This roof plate ties two booms together at the front of an outdoor robot and carries a 2 kg camera head below it. Take the head's vertical axis as datum, x rearward and y to the right. The booms are 19 mm tubes with outer faces 229 mm apart, from x = -28 to 293, with M5 screws at x = 9, 176 and 272, y = ±105. The head hangs on a sharp-cornered 40 mm square tube, pulled up by four M4 screws on a 23 mm square, and twists with up to 5.6 N m. M4 screws also hold a pump at x = 176 and 212, y = 60, and a sensor at x = 255, y = -25 and 41, with its lead between them. Cable ties hold a foam bumper at x = 0, y = ±72, and a hose at x = 127, y = -38. One a year.

A plate that carries a swinging load over rough ground should bend before it cracks. Polycarbonate does, and a router cuts it from sheet in one set-up.

At 6 mm thick, a strip 100 mm wide between the booms sags about 0.7 mm under 20 N, at under 2 MPa. The outline, 321 × 229 mm, covers both booms fully.

The head's twist shouldn't rest on four screws in clearance holes. A square seat, 40.3 mm wide and 1 mm deep, is cut into the underside and keeps the tube from turning. A router leaves round corners, so a 3 mm relief in each one makes room for the tube's sharp edges.

Boom screws get 5.5 mm holes and all M4 screws 4.5 mm. An 8 mm hole passes the sensor's lead. The bumper's ties thread through 6 mm holes, the hose's tie through a pair of 4 mm holes 11 mm apart.

The part in build123d (millimetres):

```python
"""Top plate, its underside at z = 0 and z up. The head's axis, the brief's datum, stands at x = -135, y = 0."""

from build123d import *

CLEAR = {3: 3.4, 4: 4.5, 5: 5.5, 6: 6.6, 8: 9}  # clearance holes by thread
TUBE = 19.05
HALF = TUBE / 2
FRAME_W = 229
Y_SIDE = FRAME_W / 2
Y_RAIL = Y_SIDE - HALF
BOOM_X0, BOOM_L = -163, 321
BOOM_TIP_SCREW, BOOM_SCREWS = -126, (41, 137)
TOP_T = 6
BUMPER_OD = 54
BUMPER_TIE_Y = 72
TIE_T = 1.2
TIE_HOLE = 6
LEAD_TIE_T = 1
HOSE_TIE_AT, HOSE_TIE_ROOM, HOSE_TIE_HOLE = (-8, -38), (10, 6.4), 4  # holds hose and leads under the top plate, on the side that the pan arm never reaches
PUMP_AT = (59, 60)
PUMP_SCREWS = 18
SENSOR_AT = (120, 8)
SENSOR_SCREWS = 33
X_PAN = -135
PAN_POST = 40
PAN_TIE = 11.5
POST_SEAT = PAN_POST + 0.3
POST_SEAT_T = 1
POST_SEAT_R = 1.8
POST_SEAT_RELIEF = 3


def corners(w, h):
    return [(a * w / 2, b * h / 2) for a in (-1, 1) for b in (-1, 1)]


def plate(x0, y0, x1, y1, thickness, holes, corner=2):
    """holes: (x, y, d)"""
    with BuildPart() as piece:
        with BuildSketch():
            with Locations(((x0 + x1) / 2, (y0 + y1) / 2)):
                RectangleRounded(x1 - x0, y1 - y0, corner)
            for x, y, d in holes:
                with Locations((x, y)):
                    Circle(d / 2, mode=Mode.SUBTRACT)
        extrude(amount=thickness)
    return piece.part


PUMP_HOLES = [(PUMP_AT[0] + s * PUMP_SCREWS, PUMP_AT[1]) for s in (-1, 1)]
SENSOR_HOLES = [(SENSOR_AT[0], SENSOR_AT[1] + s * SENSOR_SCREWS) for s in (-1, 1)]
PAN_TIES = [(X_PAN + x, y) for x, y in corners(2 * PAN_TIE, 2 * PAN_TIE)]
TOP_PLATE_HOLES = ([(x, s * Y_RAIL, CLEAR[5]) for x in (BOOM_TIP_SCREW, *BOOM_SCREWS) for s in (-1, 1)] + [(x, y, CLEAR[4]) for x, y in PAN_TIES + PUMP_HOLES + SENSOR_HOLES]
                   + [(BOOM_X0 + (BUMPER_OD + TIE_T) / 2, s * BUMPER_TIE_Y, TIE_HOLE) for s in (-1, 1)] + [(*SENSOR_AT, 8)]
                   + [(HOSE_TIE_AT[0], HOSE_TIE_AT[1] + s * (HOSE_TIE_ROOM[0] + LEAD_TIE_T) / 2, HOSE_TIE_HOLE) for s in (-1, 1)])
SEAT_RELIEFS = [(X_PAN + x, y) for x, y in corners(*[POST_SEAT - POST_SEAT_R] * 2)]  # room for the post's sharp corners

blank = plate(BOOM_X0, -Y_SIDE, BOOM_X0 + BOOM_L, Y_SIDE, TOP_T, TOP_PLATE_HOLES)
with BuildPart() as top:
    add(blank)
    with BuildSketch():
        with Locations((X_PAN, 0)):
            RectangleRounded(POST_SEAT, POST_SEAT, POST_SEAT_R)
        with Locations(*SEAT_RELIEFS):
            Circle(POST_SEAT_RELIEF / 2)
    extrude(amount=POST_SEAT_T, mode=Mode.SUBTRACT)

result = top.part
```
